Under the nose of a self-docking robot, a part must surround the front caster, steer the robot into its dock and ride up low sills. The dock's guide will be made to suit. In mm: x aft and y sideways from the caster's swivel axis, z up from the base's underside, which is 40 above the floor.

- Caster: roller 25 × 13, trailing 14, turning all the way round. It rises 9.7, tilting so that the roller moves up to 2.5 aside.
- The caster's 32 × 38 plate rises through a 37 × 41 window in the base. Its arm, x 2 to 14, climbs from y 23 at 50° into the base.
- M3 points in the base: (18, ±47.5) and (−25, 0).
- The front wall is at x −47.5. Charging blocks fill |y| above 33 from x −39 to 4.
- Push against the dock: up to 52 N.
- The front caster is sprung, and meant for edges up to 7 and ramps up to 1:12. The driving wheels are amidships, and the rear caster is fixed in height.
- Dry floors; 150 a year.

The roller's sweep sets the inside. Turning needs a radius of 27.5 mm, and the tilt adds 2.5 mm to each side, so the cavity is 60 mm wide. With 2 mm walls at the mouth the cup is 64 mm wide, which still passes between the charging blocks.

A pointed bow centres the robot as it enters the dock. The bow is also raked at 45° from the base down, but it cannot ride up low sills. The cup is 20 mm deep and leaves 20 mm to the floor, so a lower sill passes under it and meets the roller. A deeper bow is no cure: the rear caster is fixed, so a cup that lifts the nose lifts the driving wheels off the floor too. No shape of the cup meets this need, so the choice is the lead engineer's: sills over 7 mm, the most that the sprung roller is meant for, are either given 1:12 ramps or kept out of the robot's way. The cup clears such a ramp: with the driving wheels at its foot, the floor under the bow's lower edge, 123 mm ahead of them, has risen about 10 mm of the 20.

PETG is printed with the base face on the bed. The cavity opens upward and the bow draws back as it grows, so neither needs supports. The roof ends at the front edge of the base's window; aft of that the cup is open above and behind. From 11 mm below the base the cavity also breaks through the raked bow, so the dock's guide must bear on the bow's flanks. A sloping relief clears the arm.

Two ears and the bow's roof, all 3 mm thick, take the three screws from below, so a worn cup can be changed without opening the robot.

The part in build123d (millimetres):

```python
"""Guide cup. Steers the front caster into the dock. Its bow is raked.
x = 0 is the robot's middle, so the caster's swivel axis lies at x = -95; z = 0 is the base's underside."""

from build123d import *

UP = (Align.CENTER, Align.CENTER, Align.MIN)
DOWN = (Align.CENTER, Align.CENTER, Align.MAX)
CUT = Mode.SUBTRACT
SIDES = (-1, 1)  # left, right
M3_CLEAR = 3.4
HALF = 142.5  # half the plan, over the wall
CASTER_X = 95
CASTER_PLATE = (32, 38)
ARM_LANE = (-93, -81)
ARM_RISE_Y = 23
ARM_GAP = 1
ARM_DRIFT = 2.5  # room fore and aft of the caster, which a sill can push part of that way by the play in its arm
CASTER_WINDOW = (CASTER_PLATE[0] + 2 * ARM_DRIFT, CASTER_PLATE[1] + 3 * ARM_GAP)  # in the base; the cup's roof is cut back to its front edge
ARM_WAY_END = 32
CUP_NOSE, CUP_BACK, CUP_HALF, CUP_DEEP, CUP_EARS, CUP_SCREW = -141, -70, 32, 20, [(-77, s * 47.5) for s in SIDES], (-120, 0)
SWING_R, SWING_ASIDE, SWING_DEEP = 27.5, 2.5, 10  # room in the cup for the roller to swivel with the arm right up
LUG = 3  # under the screw heads of the cup


def prow(nose, half, back):
    """The cup's plan: a pointed bow on two straight sides."""
    with BuildSketch() as outline:
        Polygon((nose, 0), (nose + 1.05 * half, -half), (back, -half), (back, half), (nose + 1.05 * half, half), align=None)
        fillet(outline.vertices().group_by(Axis.X)[1], half)
        fillet(outline.vertices().group_by(Axis.X)[0], 2)
    return outline.sketch


inner = CUP_HALF - 5
with BuildPart() as cup:
    extrude(prow(CUP_NOSE, CUP_HALF, CUP_BACK), amount=-CUP_DEEP)
    with BuildSketch(Plane.XZ):
        Polygon((CUP_NOSE - 1, 0), (CUP_NOSE - 1, -CUP_DEEP), (CUP_NOSE + CUP_DEEP - 2, -CUP_DEEP), (CUP_NOSE - 1, -1), align=None)
        Polygon((CUP_BACK, -LUG), (CUP_BACK - 12, -CUP_DEEP), (CUP_BACK, -CUP_DEEP), align=None)
    extrude(amount=CUP_HALF, both=True, mode=CUT)
    with BuildSketch():
        with Locations((CUP_EARS[0][0], 0)):
            SlotCenterToCenter(2 * CUP_EARS[1][1], 14, rotation=90)
    extrude(amount=-LUG)
    loft([Plane.XY.offset(-LUG) * prow(CUP_NOSE + 12, inner, CUP_BACK + 1), Plane.XY.offset(-CUP_DEEP) * prow(CUP_NOSE + 3, CUP_HALF - 2, CUP_BACK + 1)], mode=CUT)
    with BuildSketch():
        add(prow(CUP_NOSE + 12, inner, CUP_BACK + 1))
        with Locations((-CASTER_X - CASTER_WINDOW[0] / 2, 0)):
            Rectangle(HALF, HALF, align=(Align.MAX, Align.CENTER), mode=CUT)
    extrude(amount=-LUG, mode=CUT)
    with Locations((-CASTER_X, 0)):
        Box(*CASTER_WINDOW, CUP_DEEP, align=DOWN, mode=CUT)
    with Locations(*[(-CASTER_X, s * SWING_ASIDE, -SWING_DEEP) for s in SIDES]):
        Cylinder(SWING_R, CUP_DEEP, align=DOWN, mode=CUT)
        Cone(SWING_R, SWING_R - SWING_DEEP + LUG, SWING_DEEP - LUG, align=UP, mode=CUT)
    with BuildSketch(Plane.YZ.offset(ARM_LANE[0] - ARM_GAP)):  # for the arm's joggle
        Polygon((ARM_RISE_Y - 2, 0), (ARM_RISE_Y - 2, -11), (ARM_WAY_END - 1, 0), align=None)
    extrude(amount=ARM_LANE[1] - ARM_LANE[0] + 2 * ARM_GAP, mode=CUT)
    with Locations(*CUP_EARS, CUP_SCREW):
        Cylinder(M3_CLEAR / 2, LUG, align=DOWN, mode=CUT)

result = cup.part
```
